Dust should stay out of the middle of our gripper, and its two jaw pins must stay in. One cover does both, and comes off for greasing. Zero is the housing's front face, with depth into the housing negative; "across" and "along" are from the centre.

The housing has a channel 27.4 mm wide and M3 threads at ±17.3 mm across. In the channel slide two jaws with noses 18.5 mm thick, standing 1 mm proud. Wider ribs begin at -9 mm. Each jaw's pin, 18 mm long and 5 across, lies crosswise at -5 mm and travels from 27.6 to 40.4 mm along. Fingers reach in to 46.5 mm along. Four screw heads sit in 9.5 mm counterbores at ±21.25 mm both ways and must stay reachable. No load but knocks. Quantity: 500 a year.

A flat plate would keep dust off but let the pins creep out sideways. So the cover has four lips, milled in one piece with it from 6061-T6 and then anodised.

The lips fill the gaps beside the noses, from 9.6 to 13.6 mm across: 0.35 mm off the nose and 0.1 off the channel wall. They run from 22 to 44 mm along, past both ends of the pin's travel, and reach down to -8.7 mm, just short of the ribs.

The plate is 88 mm long, ending 2.5 mm before the fingers. It is 2.8 mm thick, with a trough 1.3 mm deep for the proud noses, which leaves a 1.5 mm skin.

The strip is 31 mm wide. Only an ear on each side goes out to the screws, so the four counterbores stay open and two M3 screws release the cover.

The part in CadQuery (millimetres):

```python
"""Front cover. Its seat on z = 0, the lips toward -z."""

import cadquery as cq

CHAMFER = 0.5
EDGE = 0.3
CHANNEL_T = 13.7
M3_CLEAR = 3.4
COVER_L, COVER_W, COVER_T, COVER_SKIN, COVER_R = 88, 31, 2.8, 1.5, 6
COVER_PITCH, EAR_W, EAR_FOOT, EAR_PAST = 34.6, 9, 20, 3.7
LIP_FROM, LIP_H, LIP_PLAY, NOSE_GAP = 22, 8.7, 0.1, 0.35
NOSE_T = 18.5


def cover_outline():
    """A strip with an ear for a screw on each side."""
    ear = COVER_PITCH / 2 + EAR_PAST
    side = [
        (COVER_W / 2, -COVER_L / 2),
        (COVER_W / 2, -EAR_FOOT / 2),
        (ear, -EAR_W / 2),
        (ear, EAR_W / 2),
        (COVER_W / 2, EAR_FOOT / 2),
        (COVER_W / 2, COVER_L / 2),
    ]
    other_side = [(-x, -y) for x, y in side]
    ears = cq.selectors.BoxSelector((-COVER_L, -EAR_FOOT, -1), (COVER_L, EAR_FOOT, 1))
    return (
        cq.Sketch()
        .polygon([*side, *other_side, side[0]])
        .vertices(ears)
        .fillet(COVER_R)
        .reset()
    )


inner, outer = NOSE_T / 2 + NOSE_GAP, CHANNEL_T - LIP_PLAY

cover = (
    cq.Workplane("XY")
    .placeSketch(cover_outline())
    .extrude(COVER_T)
    .faces(">Z")
    .edges()
    .chamfer(EDGE)
)

lips = (
    cq.Workplane("XY")
    .rarray(inner + outer, COVER_L / 2 + LIP_FROM, 2, 2)
    .rect(outer - inner, COVER_L / 2 - LIP_FROM)
    .extrude(-LIP_H)
)
cover = cover.union(lips).faces("<Z").edges("|Y").chamfer(CHAMFER)

cover = cover.cut(
    cq.Workplane("XY").box(2 * inner, COVER_L, COVER_T - COVER_SKIN, centered=(True, True, False))
)

result = (
    cover.copyWorkplane(cq.Workplane("XY", origin=(0, 0, COVER_T)))
    .rarray(COVER_PITCH, 1, 2, 1)
    .hole(M3_CLEAR)
)
```
